- **Job:** the handle covering on one steel tang of pocket fishing pliers, squeezed by a wet hand with 200 N about 55 mm behind the pivot.
- **Datum:** pivot axis; x backwards, y outwards from the tool's centreline, z from the tang's mid-plane.
- **Tang:** 2.2 mm thick, finished and hardened. It runs back to x = 75.8, with its outer edge at y = 21.7 near x = 54. Two 3 mm holes at (36, 14.8) and (58.5, 17.3) are free for locking. Between them a window, from x = 42 to 52, goes right through the steel.
- **Keep clear:** a spring plug in the tang at (56.2, 9.3), and its wire leg, which runs forward to a coil at (32, 0).
- **Latch:** when parked it rests against the inner edge near (22, 6).
- **Lanyard:** cord up to 2.5 mm, at the rear end.
- **Room:** y up to 27, z within ±7.
- **Surroundings:** salt water, sun; must be easy to find in grass.
- **Tooling:** opens in one direction, no side slides.
- **Quantity:** 200,000 a year.

A 200 N squeeze needs a broad, stiff handle that can't slide off the steel. Orange ABS moulded round the tang gives both and shows in grass, though it will chalk after years of sun. Plastic through the two 3 mm holes locks it.

The mould parts in the tang's mid-plane, so everything drafts away from there: 1.5° in the openings, up to 3° at the ends. The spine along the outer edge reaches 5.4 mm each side of that plane and fills the palm. Plastic over the steel there is 4.3 mm thick. Towards the inside it thins to a web that reaches about 2.7 mm each side.

A hollow near x = 21 with four grooves takes the forefinger. Two slanting gaps bare the tang, so the mould can clamp it; the rear one frees the spring's plug, and the lobe between them is cut back for the leg.

The lanyard hole, 3.2 mm at the parting, lies at x = 79, behind the steel, so the cord rubs only on plastic.

The part in FreeCAD (millimetres):

```python
"""Upper grip."""

import math
import FreeCAD as App
import Part
from FreeCAD import Vector

PLATE = 2.2
KEY_HOLES, KEY_HOLE_D = [(36, 14.8), (58.5, 17.3)], 3  # the grip locks through these
TANG_INNER = [(25, 6, 10), (28.3, 6.1, 6), (33.5, 8, 6), (43, 9.1, 10), (51, 9, 1.2), (53.9, 5.9, 1.2), (60, 7.2, 10)]
TANG_OUTER = [(66, 21.2, 40), (48, 22, 50), (29, 16.6, 5), (23.8, 10.9, 6), (18.6, 10.9, 8), (14, 12.7, 4), (10.9, 13.1, 1)]
UPPER_TANG = [*TANG_INNER, (75.8, 14, 1.5), (75.8, 19.4, 1.5), *TANG_OUTER]  # ends short of the lanyard hole
UPPER_OUTLINE = [(5.4, -6.1, 0), (16.3, 3.4, 20), *UPPER_TANG, (7.8, 11.3, 0)]  # the steel as far as the grip reaches
TANG_WINDOW = [(40.6, 14.5, 1), (43.6, 17.1, 3), (54.2, 17.5, 1), (47.8, 12.6, 5)]
GRIP_ROWS = [  # x; y of the inner edge, the ridge and the outer edge; half thickness at the web and the ridge
    (11.5, 12.1, 12.8, 13.5, 2.6, 2.9), (13.8, 10.2, 11.9, 14.2, 3.5, 4), (16, 8.6, 10.3, 12.9, 3.4, 4.2),
    (18.5, 7.3, 9.3, 12.1, 3.1, 4.3), (21, 6.3, 9.1, 11.9, 2.9, 4.3), (23.5, 5.4, 9.7, 12.8, 2.8, 4.4),
    (25.5, 4.9, 10.7, 14.6, 2.8, 4.6), (28, 4.6, 12.5, 17.5, 2.8, 4.8), (31, 4.9, 14, 19, 2.8, 5),
    (36, 5.2, 15.9, 20.7, 2.7, 5.2), (46, 5, 18.4, 23.2, 2.6, 5.4), (56, 5.3, 19.3, 24.1, 2.7, 5.3),
    (65, 7.1, 19.2, 23.6, 2.8, 4.8), (74, 11, 18.6, 22.1, 2.8, 4), (82.7, 16.2, 18.1, 20, 3, 3.2)]
GRIP_START, FLARE_X, GRIP_END = GRIP_ROWS[0][0], GRIP_ROWS[1][0], GRIP_ROWS[-1][0]
GRIP_SECTIONS, END_DRAFT, GAP_DRAFT = 45, 3, 1.5
GAPS = [(31, 3, 0), (35.2, 7.4, 1.5), (28.3, 11, 0.9), (31.4, 12.8, 1.6), (46.5, 7.3, 8), (53.4, 10.2, 2), (55, 12.2, 2.4), (57.4, 12.4, 2),
        (65, 17.2, 2), (70.6, 17.3, 1.2), (65, 12, 20), (58.8, 7.7, 1.5), (61, 3, 0)]
GRIP_WINDOW = [(39.2, 14.3, 1), (43.2, 17.6, 3), (56.6, 18, 1), (47.8, 12, 5)]
GAP_EDGE_R, WINDOW_EDGE_R, TAIL_R = 1, 0.6, 1.3
GROOVES = [(18.7, 12.5, 86), (21, 12.4, 98), (22.9, 13.1, 116), (24.5, 14.3, 132)]  # x, y and facing in the finger hollow
GROOVE_W, GROOVE_CURVE_R = 1.6, 8
LANYARD, LANYARD_D = (79, 17.4), 3.2
SCOOP_TIP, SCOOP_END, SCOOP_R = (74, 15.4, 3.2), (79, 17.2, 3.8), 1.5  # leads the cord into the hole
THRUST_H = 0.23
POST_L = 9.1
JOINT_Z = POST_L - THRUST_H - PLATE  # height of the cores that cut the openings, clear above the grip


def merged(shape):
    """The shape with its split faces and edges joined."""
    unify = Part.ShapeUpgrade.UnifySameDomain(shape, True, True, True)
    unify.build()
    return unify.shape()


def outline(corners, z=0, margin=0):
    """A closed outline at z from corners (x, y, radius). A margin widens one that runs clockwise."""
    edges = []
    for i, (_, _, r) in enumerate(corners):
        before, corner, after = (Vector(*corners[k % len(corners)][:2], z) for k in (i - 1, i, i + 1))
        u, v = (corner - before).normalize(), (after - corner).normalize()
        half_turn = u.getAngle(v) / 2
        corner = corner + Vector(0, 0, 1).cross(u + v) * (margin / (1 + u.dot(v)))
        if r:
            r -= math.copysign(margin, u.cross(v).z)
        reach = r * math.tan(half_turn)
        start = corner - u * reach
        if i:
            edges.append(Part.LineSegment(end, start).toShape())
        else:
            first = start
        end = corner + v * reach
        if r:
            middle = corner + (v - u).normalize() * (r / math.cos(half_turn) - r)
            edges.append(Part.Arc(start, middle, end).toShape())
    edges.append(Part.LineSegment(end, first).toShape())
    return Part.Wire(edges)


def make_upper_half():
    """The upper half's tang, which the grip is moulded around."""
    tang, window = (Part.Face(outline(corners, -PLATE / 2)).extrude(Vector(0, 0, PLATE))
                    for corners in (UPPER_OUTLINE, TANG_WINDOW))
    holes = [Part.makeCylinder(KEY_HOLE_D / 2, PLATE, Vector(x, y, -PLATE / 2)) for x, y in KEY_HOLES]
    return tang.cut([window, *holes])


def grip_row(x):
    """The grip's sizes at x, on smooth curves through the rows."""
    i = max(k for k, row in enumerate(GRIP_ROWS[:-1]) if row[0] <= x)
    before, a, b, after = (GRIP_ROWS[min(max(k, 0), len(GRIP_ROWS) - 1)] for k in range(i - 1, i + 3))
    span = b[0] - a[0]
    t = (x - a[0]) / span
    return [q + (r - q) * t * t * (3 - 2 * t) + span * t * (1 - t) * ((1 - t) * (r - p) / (b[0] - before[0]) - t * (s - q) / (after[0] - a[0]))
            for p, q, r, s in zip(before, a, b, after)]


def grip_section(x, inset=0):
    """Half a section: a round inner edge, the web that sweeps up to the ridge, and the spine. Those near the ends lean in."""
    x, inner, ridge, outer, web, high = (size + way * inset for size, way in zip(grip_row(x), (0, 1, 0, -1, -1, -1)))
    lean = math.tan(math.radians(END_DRAFT)) * (1 - 2 * (x - GRIP_START) / (GRIP_END - GRIP_START)) ** 9
    width, spine = ridge - inner, outer - ridge
    edge, foot = 2 * width / (width + 2), 5 * width / (width + 8)
    curves = [[(inner, 0), (inner + 0.06 * edge, 0.75 * web), (inner + 0.2 * edge, web), (inner + edge, web)],
              [(inner + edge, web), (ridge - foot, web), (ridge - foot, web), (ridge - 0.4 * foot, high), (ridge, high)],
              [(ridge, high), (ridge + 0.9 * spine, high), (outer - 0.04 * spine, 0.8 * high), (outer, 0)],
              [(outer, 0), (inner, 0)]]
    edges = []
    for points in curves:
        curve = Part.BezierCurve()
        curve.setPoles([Vector(x + lean * z, y, z) for y, z in points])
        edges.append(curve.toShape())
    return Part.Wire(edges)


def grip_front():
    """The upper grip's shape from the parting up, without its lanyard hole."""
    tail = GRIP_END - TAIL_R
    flare, body = (
        Part.makeLoft([grip_section(start + (end - start) * i / count) for i in range(count + 1)], True, False, False, 8)
        for start, end, count in ((GRIP_START, FLARE_X, 2), (FLARE_X, tail, GRIP_SECTIONS)))
    tip = Part.makeLoft([grip_section(tail + TAIL_R * math.sin(a), TAIL_R * (1 - math.cos(a)))
                         for a in map(math.radians, range(0, 81, 20))], True, False, False, 8)
    grip = merged(merged(flare.fuse(body)).fuse(tip))

    for corners, r in (GAPS, GAP_EDGE_R), (GRIP_WINDOW, WINDOW_EDGE_R):
        top = outline(corners, JOINT_Z, JOINT_Z * math.tan(math.radians(GAP_DRAFT)))
        core = Part.makeLoft([outline(corners), top], True, True)

        def on_rim(edge):
            middle = edge.valueAt(edge.getParameterByLength(edge.Length / 2))
            return middle.z > 0.01 and core.distToShape(Part.Vertex(middle))[0] < 1e-3

        grip = merged(grip.cut(core))
        rim = [edge for edge in grip.Edges
               if not edge.Degenerated and isinstance(edge.Curve, Part.BSplineCurve) and on_rim(edge)]
        grip = grip.makeFillet(r, rim)

    for x, y, facing in GROOVES:
        mouth = Part.Face(Part.Wire(Part.makeCircle(GROOVE_W / 2)))
        groove = mouth.revolve(Vector(-GROOVE_CURVE_R, 0, 0), Vector(0, -1, 0), 60)
        groove.Placement = App.Placement(Vector(x, y, 0), App.Rotation(Vector(0, 0, 1), facing))
        grip = merged(grip.cut(groove))
    return grip


def upper_grip_front():
    lead = Vector(*SCOOP_END) - Vector(*SCOOP_TIP)
    hole = Part.makeCone(LANYARD_D / 2, LANYARD_D / 2 + 0.2, JOINT_Z, Vector(*LANYARD, 0), Vector(0, 0, 1))
    scoop = Part.makeCone(0, SCOOP_R, lead.Length, Vector(*SCOOP_TIP), lead)
    return merged(merged(grip_front().cut(hole)).cut(scoop))


half = make_upper_half()
front = upper_grip_front()

grip = merged(front.fuse(front.mirror(Vector(0, 0, 0), Vector(0, 0, 1))))
result = merged(grip.cut(half))
Part.show(result)
```
